An optical encoder needs its lamp, mask and circuit board held true to a shaft. Datum: the seat on the motor housing, heights rearward, angles about the shaft.

- Housing: a 26.94 mm boss stands 2.7 mm past the seat; M2.5 threads on a 39 mm circle at 90 and 270°.
- Lamp: 4.7 mm can, 4.2 mm high, on a 5.5 mm rim; it shines rearward at 11 mm radius, 60°. Its two leads run outward.
- Mask: glass, 5.6 x 6.4 x 0.5 mm, centred at 10.7 mm radius, 60°, and 0.3 mm short of the code disc.
- Code disc: 26 mm, front face at 11.3 mm, turning on a 9 mm sleeve.
- Board: 38 mm, front face at 13.7 mm. Screws of 2.2 mm on a 16.4 mm radius at 0, 120 and 240°; locating holes of 1.55 mm at 150 and 330°.
- Room: 48 mm diameter at the seat, 47 mm beyond.
- About 100 °C for years without loosening. 12,000 a year.

So many seats at different heights call for a moulding, and 100 °C for PPS-GF40. One mould half forms both the mask's nest and the board's pins, so they stay true to each other. The bore that centres the part on the boss is machined afterwards to 27 mm, 3.2 mm deep.

The lamp's rim sits at 6 mm, so its can ends at 10.2 mm, just under the mask at 10.5 mm. The nest gives the mask 0.04 mm of play. A 4 mm channel leads the wires out through floor and wall.

A ring wall, 28 mm inside, leaves 1 mm round the code disc. Three posts end at 13.7 mm and take the board's screws; two 1.5 mm pins locate it.

Two ears, 47 mm across, reach the housing's threads. Plastic creeps under a hot screw, so each has a 4 mm hole for a metal sleeve that bears the clamping force.

CAD program (CadQuery, mm):

```python
"""Encoder carrier. Origin on its seat, +Z to the rear. Its bored pilot centres it; the mask's nest and the board's two pins come from one mould half."""

from math import cos, radians, sin, sqrt, tan
import cadquery as cq

seam = 0.3
pocket_draft = 3
carrier_pcd = 39
carrier_t, carrier_bore, carrier_od, carrier_wall_id, carrier_wall_od, carrier_wall_h = 2, 26.6, 39, 28, 31.4, 12.7
carrier_pilot_d, carrier_pilot_h = 27, 3.2
carrier_ledge, ear_w, ear_span = 7, 9, 47
limiter_d = 4
post_r, post_d, post_h, post_hole, post_depth = 16.4, 5, 13.7, 1.8, 6.5
post_core_d, post_core_h = 2.6, 6
locator_post_d = 3.4
locator_d = 1.5
locator_h = 1.8
track_r, lamp_angle = 11, 60
lamp_d = 4.7
lamp_seat = 6
holder_w = 8.6
holder_r = 6.8
holder_top = 10.5
lamp_way = 4
mask_l = 5.6
mask_w = 6.4
mask_r = 10.7
nest_h, nest_play = 0.4, 0.04


def polar(r, angle):
    return r * cos(radians(angle)), r * sin(radians(angle))


def circle_of(r, count, start=0):
    return [polar(r, start + 360 * k / count) for k in range(count)]


def lean(height, draft):
    return height * tan(radians(draft))


carrier_screws = circle_of(carrier_pcd / 2, 2, 90)
posts = circle_of(post_r, 3)
locators = circle_of(post_r, 2, lamp_angle + 90)


def cones(points, z, bottom_r, top_r, height):
    """Upright cones standing at height z on the given points."""
    cone = cq.Solid.makeCone(bottom_r, top_r, height)
    return cq.Workplane(origin=(0, 0, z)).pushPoints(points).eachpoint(lambda loc: cone.moved(loc), True)


def towards_lamp(z):
    """A level workplane on the axis, its x towards the lamp."""
    return cq.Workplane(origin=(0, 0, z)).transformed(rotate=(0, 0, lamp_angle))


def lamp_channel():
    """The way for the lamp's leads through floor and wall."""
    return towards_lamp(0).moveTo(carrier_od / 2 - 2, 0).rect(12, lamp_way).extrude(lamp_seat, taper=pocket_draft)


def lamp_holder():
    """The lamp's block, rounded at its inner corners and rooted in the wall."""
    corner = 1
    root_r = carrier_wall_id / 2 + 1
    side = holder_w / 2
    root_x = sqrt(root_r**2 - side**2)
    return (
        towards_lamp(lamp_seat)
        .moveTo(holder_r + corner, -side)
        .lineTo(root_x, -side)
        .threePointArc((root_r, 0), (root_x, side))
        .lineTo(holder_r + corner, side)
        .tangentArcPoint((holder_r, side - corner), relative=False)
        .lineTo(holder_r, -side + corner)
        .tangentArcPoint((holder_r + corner, -side), relative=False)
        .close()
        .extrude(holder_top + nest_h - lamp_seat, taper=1)
    )


def carrier_moulding():
    ears = cq.Workplane().box(ear_w, ear_span, carrier_t, centered=(True, True, False)).edges("|Z").fillet(3)
    floor = (
        cq.Workplane()
        .circle(carrier_od / 2)
        .extrude(carrier_t)
        .union(ears)
        .pushPoints(carrier_screws)
        .circle(limiter_d / 2)
        .cutBlind(carrier_t)
    )
    wall_h = carrier_wall_h - carrier_t
    standing_h = post_h - carrier_t
    pins = cq.Workplane(origin=(0, 0, post_h)).pushPoints(locators).circle(locator_d / 2).extrude(locator_h)
    bore = (
        cq.Workplane("XZ")
        .polyline([
            (0, 0),
            (carrier_bore / 2, 0),
            (carrier_bore / 2 - lean(carrier_ledge, 0.6), carrier_ledge),
            (carrier_wall_id / 2, carrier_ledge),
            (carrier_wall_id / 2 + lean(post_h - carrier_ledge, 1), post_h),
            (0, post_h),
        ])
        .close()
        .revolve(360, (0, 0, 0), (0, 1, 0))
    )
    nest = (
        towards_lamp(holder_top)
        .moveTo(mask_r, 0)
        .rect(mask_l + nest_play, mask_w + nest_play)
        .extrude(nest_h)
    )
    return (
        floor
        .union(cones([(0, 0)], carrier_t, carrier_wall_od / 2, carrier_wall_od / 2 - lean(wall_h, 1), wall_h))
        .union(cones(posts, carrier_t, post_d / 2 + 0.1, post_d / 2 + 0.1 - lean(standing_h, 1), standing_h))
        .union(cones(locators, carrier_t, locator_post_d / 2, locator_post_d / 2 - lean(standing_h, 1), standing_h))
        .union(pins)
        .edges(">Z")
        .chamfer(seam)
        .cut(bore)
        .union(lamp_holder())
        .cut(nest)
        .cut(lamp_channel())
        .cut(cones([polar(track_r, lamp_angle)], lamp_seat, lamp_d / 2 + 0.1, lamp_d / 2 + 0.05, holder_top - lamp_seat))
        .cut(cones(posts, post_h - post_depth, post_hole / 2 - lean(post_depth, 0.6), post_hole / 2, post_depth))
        .cut(cones(posts, 0, post_core_d / 2, post_core_d / 2 - lean(post_core_h, 1), post_core_h))
    )


pilot = cq.Workplane().circle(carrier_pilot_d / 2).extrude(carrier_pilot_h)

result = carrier_moulding().cut(pilot)
```
